Sixteen M6 bolts on a 135 mm circle clamp this piece, with about 208 kN in all, between a robot's casting (125 mm opening) and a reducer's iron housing; it closes the reducer's rear. From the casting's face, a motor plate enters with a 59.99 mm spigot 8 mm long, held by four M6 screws on a 104 mm circle, and a floating 47 mm bearing ring ends level with that spigot; a 28 × 40 × 7 shaft seal sits from 12.5 to 19.5 mm and must come out toward the motor; a 98 mm flange turns above 21.5 mm. At 37 mm the housing's face rests on it, with a 123.99 mm spigot 5.5 mm deep, whose O-ring lies 0.8 to 3.5 mm below that face, then 120 mm down to 10.5 mm, and two M6 screws on the bolt circle, put in from the casting's side, hold the housing; the casting clears their heads; grease is filled from the side through an M8 hole, weight counts, and 12,000 are needed a year.

Weight points to aluminium, so I take 6061-T6, turned from bar without tooling and anodised. The ring on the casting carries about 60 MPa, which the alloy stands easily.

The two spigot bores, 60 and 124 mm, are both H6, since the motor's centring passes through them. They open to opposite sides, so they must also be held in line: the 60 mm bore keeps a position of 0.025 mm to the other. The 60 mm one is 8.3 mm deep, 0.3 more than the spigot, and its floor gives the bearing ring that much float.

The seal's 40 mm bore opens toward the motor and ends at a 1 mm rib, 36 mm inside, so the seal is pushed in and drawn out from that side. The floor stands at 20.5 mm, 1 mm below the turning flange, with a 2 mm fillet in its corner.

The grease port lies midway between two bolt holes, 8.5 mm below the housing's face. Most of it opens below the spigot, where the housing narrows to 120 mm, so grease can pass.

The part in build123d (millimetres):

```python
"""Adapter. The input seal comes out toward the motor once the motor plate is off, so the joint stays bolted in the robot."""

from math import acos, cos, hypot, radians, sin, tan
from build123d import *

BALL_W = 9
INPUT_SEAL_OD = 40
INPUT_FLOAT = 0.3  # end play of the input bearing's outer ring, for the motor's shaft sets the bearing's place endways
M6 = (6, 1, 6.6, 11)
M8 = (8, 1.25, 9, 14)
BREAK, LEAD_IN, SLIDE_IN = 0.3, 0.5, 0.8  # chamfers: a broken edge, a seat's lead-in, a seal's lead-in
FLANGE_D = 145
BOLTS = 16
BOLT_CIRCLE = 135
TIE_ANGLE = -1.5 * 360 / BOLTS  # the two screws to the housing: clearance holes here, tapped ones in the housing
REGISTER_D = 124
TAIL_D = 120
COLLAR_TOP = 15
ADAPTER_H = 37
PLATE_H = 20
PORT_DROP = 8.5
PORT_ANGLE = 236.25
PORT_SINK = 8.6
FLOOR_T = 20.5
FLOOR_FILLET = 2
RIB_D = 36
RIB_T = 1
SOCKET_D = 60
PILOT_DEPTH = 4
PLATE_CIRCLE = 104
PLATE_THREAD = 13.5
Z_COUPLING = PILOT_DEPTH
Z_BALL = Z_COUPLING + COLLAR_TOP
PLATE_TOP = Z_BALL + BALL_W
SOCKET_DEPTH = PLATE_TOP + INPUT_FLOAT - PLATE_H


def polar(radius, angle):
    return radius * cos(radians(angle)), radius * sin(radians(angle))


BOLT_HOLES = [polar(BOLT_CIRCLE / 2, 360 * k / BOLTS) for k in range(BOLTS)]
TIE_HOLES = [polar(BOLT_CIRCLE / 2, TIE_ANGLE + a) for a in (0, 180)]
PLATE_HOLES = [polar(PLATE_CIRCLE / 2, a) for a in range(0, 360, 90)]
ADAPTER_OUTSIDE = [(FLANGE_D, 0, LEAD_IN), (FLANGE_D, ADAPTER_H, BREAK)]
ADAPTER_INSIDE = [
    (SOCKET_D, 0, LEAD_IN), (SOCKET_D, SOCKET_DEPTH), (INPUT_SEAL_OD, SOCKET_DEPTH, SLIDE_IN), (INPUT_SEAL_OD, FLOOR_T - RIB_T), (RIB_D, FLOOR_T - RIB_T),
    (RIB_D, FLOOR_T), (REGISTER_D, FLOOR_T, "R", FLOOR_FILLET), (REGISTER_D, ADAPTER_H, SLIDE_IN)]


def trace(outline):
    """A closed outline with its corners worked out: (radius, height, centre of the arc that ends there or None)."""
    corners, points = [Vector(c[0] / 2, c[1]) for c in outline], []
    for k, (corner, (_, _, *edge)) in enumerate(zip(corners, outline)):
        if not edge:
            points.append((corner.X, corner.Y, None))
            continue
        back, on = (corners[k - 1] - corner).normalized(), (corners[(k + 1) % len(corners)] - corner).normalized()
        half, rounded = acos(back.dot(on)) / 2, edge[0] == "R"
        leg = edge[1] / tan(half) if rounded else edge[0]
        start, end, centre = corner + back * leg, corner + on * leg, corner + (back + on).normalized() * (leg / cos(half))
        points += [(start.X, start.Y, None), (end.X, end.Y, (centre.X, centre.Y) if rounded else None)]
    return points


def half_section(outside, inside=None):
    """The sketch on XZ between two outlines, or between one outline and the axis."""
    points = trace(outside + (inside or [(0, outside[0][1]), (0, outside[-1][1])])[::-1])
    with BuildSketch(Plane.XZ) as section:
        with BuildLine():
            for (r0, z0, _), (r1, z1, centre) in zip(points, points[1:] + points[:1]):
                if centre:
                    left = (r0 - centre[0]) * (z1 - centre[1]) > (z0 - centre[1]) * (r1 - centre[0])
                    RadiusArc((r0, z0), (r1, z1), hypot(r0 - centre[0], z0 - centre[1]) * (-1 if left else 1))
                else:
                    Line((r0, z0), (r1, z1))
        make_face()
    return section.sketch


def radial(angle, radius, z):
    """A plane at that radius and height, facing away from the axis."""
    return Plane((*polar(radius, angle), z), z_dir=(*polar(1, angle), 0))


with BuildPart() as adapter:
    revolve(half_section(ADAPTER_OUTSIDE, ADAPTER_INSIDE), Axis.Z)
    # The robot's bolts and the two screws to the housing pass right through
    with Locations(BOLT_HOLES + TIE_HOLES):
        Hole(M6[2] / 2)
    with Locations(Plane.XY.rotated((180, 0, 0))), Locations(PLATE_HOLES):
        CounterSinkHole(M6[0] / 2, M6[0] / 2 + BREAK, PLATE_THREAD + 2 * M6[1], 90)
    # Grease port: from here the grease makes its way through the whole reducer to the far end
    with Locations(radial(PORT_ANGLE, FLANGE_D / 2, ADAPTER_H - PORT_DROP)):
        CounterSinkHole(M8[0] / 2, PORT_SINK / 2, (FLANGE_D - TAIL_D) / 2, 90)

result = adapter.part
```
